An animated figure's head turns between two steel plates, one above the other. Only the lower plate is fixed to the neck. This part carries the upper one, and an identical part closes a similar gap at the tail.

- The facing surfaces are 60 mm apart and parallel in both places.
- Datum: the head's turning axis. The part is centred 72 mm behind it and 25 mm to the right.
- Moving parts pass close by. A square of 42 mm about that centre is free.
- Someone pulling the snout down loads the upper bearing with 1.25 kN square to the axis, 24 mm above the part's top, and with up to 320 N along it. With the head turned, the 1.25 kN also twists the part by up to 60 N m.
- The neck beam under the lower plate is 40 x 40 x 2.5 mm steel tube.
- It sits inside a closed hide, with some condensation.
- Two per figure, 60 a year.

The load comes from changing directions and also twists, which suits a closed section. Square tube of 40 x 40 x 2.5 fits the 42 mm space and is the neck beam's own stock, so these posts can come from offcuts.

It is sawn square to 60 mm. The cut length sets the distance between the plates, and therefore the room for the turning parts, so both ends must be clean and parallel.

Bending at the foot is 1,250 × 0.084 + 320 × 0.076 = 129 N m. A slanting pull bends the tube across its corners, where its modulus is 4,414 / √2 = 3,121 mm³, so the stress reaches 129,000 / 3,121 = 41 MPa. The twist of 60 N m adds a shear of 60,000 / (2 × 37.5² × 2.5) = 8.5 MPa. Both are small for S235. The large outline is still useful: it gives about 150 mm of weld at each end, and it keeps the upper plate from rocking. No mitres are needed.

Welding round both ends closes the post, and without a vent the trapped air blows through the last of the weld as it heats. So a 6 mm hole goes through one wall, 10 mm from the lower end. Its edge is 7 mm from the plate, clear of the weld. The post is welded in with the hole at its foot and facing the tail. The plates slope down that way, so it also lets out most of any condensed water.

The bending at the hole is 1,250 × 0.074 + 320 × 0.076 = 117 N m, or 117,000 / 4,414 = 26.5 MPa in the middle of a wall. The edge of a hole sees three times the bending stress and four times the shear, but not at the same spot, so together they stay below 3 × 26.5 + 4 × 8.5 = 114 MPa. S235 yields at 235 MPa, so the wall needs no reinforcement there.

The model, in build123d:

```python
"""Fork post. It is drawn lying down: x runs up from the lower plate, and the origin is the middle of its foot."""

import cmath
import math
from collections import namedtuple
from build123d import *

LEFT, RIGHT = -1, 1  # the sign of y
SIDES = (LEFT, RIGHT)
Tube = namedtuple("Tube", "wide high wall")
BASE_TUBE = Tube(40, 80, 3)
SPINE_TUBE = Tube(40, 40, 2.5)
FORK_TUBE = Tube(40, 60, 2.5)
PLATE = 6
LEVER_PLATE = 10
TUBE_CORNER = 1.5  # walls
VENT = 6  # in tubes that welding closes
DRIVER = {6: 18, 8: 20}  # the hole that passes a socket for M6 and M8
BASE_LENGTH = 1320
BASE_WIDTH = 440
LEG_Y = (BASE_WIDTH - BASE_TUBE.wide) / 2
SPINE_ORIGIN, SPINE_SLOPE = (780, 0, 1264), 25
SPINE_FROM, SPINE_TO, SPINE_Y = 100, 1060, 45
CHEST_Y = SPINE_Y + SPINE_TUBE.wide / 2
CROSS_W = (SPINE_TUBE.high + FORK_TUBE.high) / 2
TAIL_U = 1100
FORK_GAP = FORK_TUBE.high
TAIL_FORK = CROSS_W + FORK_TUBE.high / 2
LINK_BUSH = namedtuple("Spherical", "bore seat ball width")(10, 19, 16, 9)  # spherical plain bearing GE10C, ISO 12240-1; its outer ring is as wide as a link
CRANK_Z = 16
PIN_RISE = 14
LINK_Z = CRANK_Z + LEVER_PLATE + PIN_RISE + (LINK_BUSH.width - PLATE) / 2
Motor = namedtuple("Motor", "wheel boss case worm can can_from can_to pitch_circle screw nose shaft seat flats thread")
LARGE = Motor(52, 18, 42, 42, 38, 58, 185, 70, 8, 28, 16, 14, 11, 10)
SOCKET = (12, 16, 10)
SPINE = Location(SPINE_ORIGIN, (0, SPINE_SLOPE, 0))


def spine(u, y, w):
    return SPINE * Pos(u, y, w)


class Drive:
    """A crank and rocker at mid swing. base lies on the joint's axis in the plane of the motor's bosses, z along the motor's shaft.
    The motor stands on the chord of the lever's arc, so that both strokes take the same time; stroke: the one in which it parks."""

    def __init__(self, base, size, crank, lever, link, lever_angle, hand, can_angle, stroke=1):
        self.base, self.size, self.throw, self.arm, self.length = base, size, crank, lever, link
        out = cmath.rect(1, math.radians(lever_angle))
        pin, shaft = lever * out, out * complex(math.sqrt(lever ** 2 - crank ** 2), hand * link)
        span = abs(pin - shaft)
        elbow = shaft + (pin - shaft) / span * cmath.rect(crank, stroke * math.acos((span ** 2 + crank ** 2 - link ** 2) / (2 * span * crank)))

        def place(at, z, toward=1):
            return base * Location((at.real, at.imag, z), math.degrees(cmath.phase(toward)))
        self.motor = place(shaft, 0) * Rot(0, 0, can_angle)
        self.park = can_angle - math.degrees(cmath.phase(elbow - shaft))  # from the crank's throw to the flats of the parked shaft
        self.bolts = [self.motor * Rot(0, 0, a) * Pos(size.pitch_circle / 2, 0, PLATE) for a in (60, 180, 300)]
        self.socket = self.motor * Pos(size.wheel + SOCKET[0], -size.wheel / 2, -size.boss - size.case / 2)
        self.crank = place(shaft, CRANK_Z, elbow - shaft)
        self.lever = place(0j, CRANK_Z, out)
        self.link = place(elbow, LINK_Z, pin - elbow)
        self.pins = [place(at, 0) for at in (elbow, pin)]


TAIL = Drive(spine(TAIL_U, 0, -TAIL_FORK - PLATE), LARGE, 25, 95, 150, 234.5, -1, 150, -1)  # its crank parks between the spine rails, where it lifts off
SPINE_RAILS_AT = {side: spine(SPINE_FROM, side * SPINE_Y, 0) for side in SIDES}
Cut = namedtuple("Cut", "tube length mitres holes", defaults=((0, 0), ()))
Bore = namedtuple("Bore", "x facing d both y", defaults=(True, 0))
UP = (0, 0, 1)
DOWN = (0, 0, -1)


def driver_holes(drive, beam):
    """Where a beam lies over a drive's bolts or its crank's nut, a socket passes through it."""
    screws = [(drive.motor, drive.size.thread), *((bolt, drive.size.screw) for bolt in drive.bolts)]
    spots = [((beam.inverse() * place).position, d) for place, d in screws]
    return [Bore(round(p.X), UP, DRIVER[d], y=round(p.Y)) for p, d in spots if abs(p.Y) < SPINE_TUBE.wide / 2]


BASE_VENT = [Bore(100, DOWN, VENT, False)]
BASE_RAIL = Cut(BASE_TUBE, BASE_LENGTH - BASE_TUBE.wide, (45, -45), BASE_VENT)
BASE_END = Cut(BASE_TUBE, 2 * LEG_Y, (45, -45))
SPINE_RAIL = Cut(SPINE_TUBE, SPINE_TO - SPINE_FROM, holes=driver_holes(TAIL, SPINE_RAILS_AT[RIGHT]))
CROSS_TUBE = Cut(FORK_TUBE, 2 * CHEST_Y)
FORK_POST = Cut(SPINE_TUBE, FORK_GAP, holes=[Bore(10, DOWN, VENT, False)])  # the vent is at its foot


def make_tube(cut):
    wide, high, wall = cut.tube
    with BuildPart() as part:
        with BuildSketch(Plane.YZ.offset(-wide)):
            RectangleRounded(wide, high, TUBE_CORNER * wall)
            RectangleRounded(wide - 2 * wall, high - 2 * wall, (TUBE_CORNER - 1) * wall, mode=Mode.SUBTRACT)
        extrude(amount=cut.length + 2 * wide)
        for x, mitre, keep in zip((0, cut.length), cut.mitres, (Keep.TOP, Keep.BOTTOM)):
            split(bisect_by=Plane((x, 0, 0), z_dir=(1, -math.tan(math.radians(mitre)), 0)), keep=keep)
        for x, facing, d, both, y in cut.holes:
            with BuildSketch(Plane((x, y, 0), z_dir=facing)):
                Circle(d / 2)
            extrude(amount=high, both=both, mode=Mode.SUBTRACT)
    return part.part


base_rail, base_end, spine_rail, cross_tube, fork_post = map(make_tube, (BASE_RAIL, BASE_END, SPINE_RAIL, CROSS_TUBE, FORK_POST))

result = fork_post
```
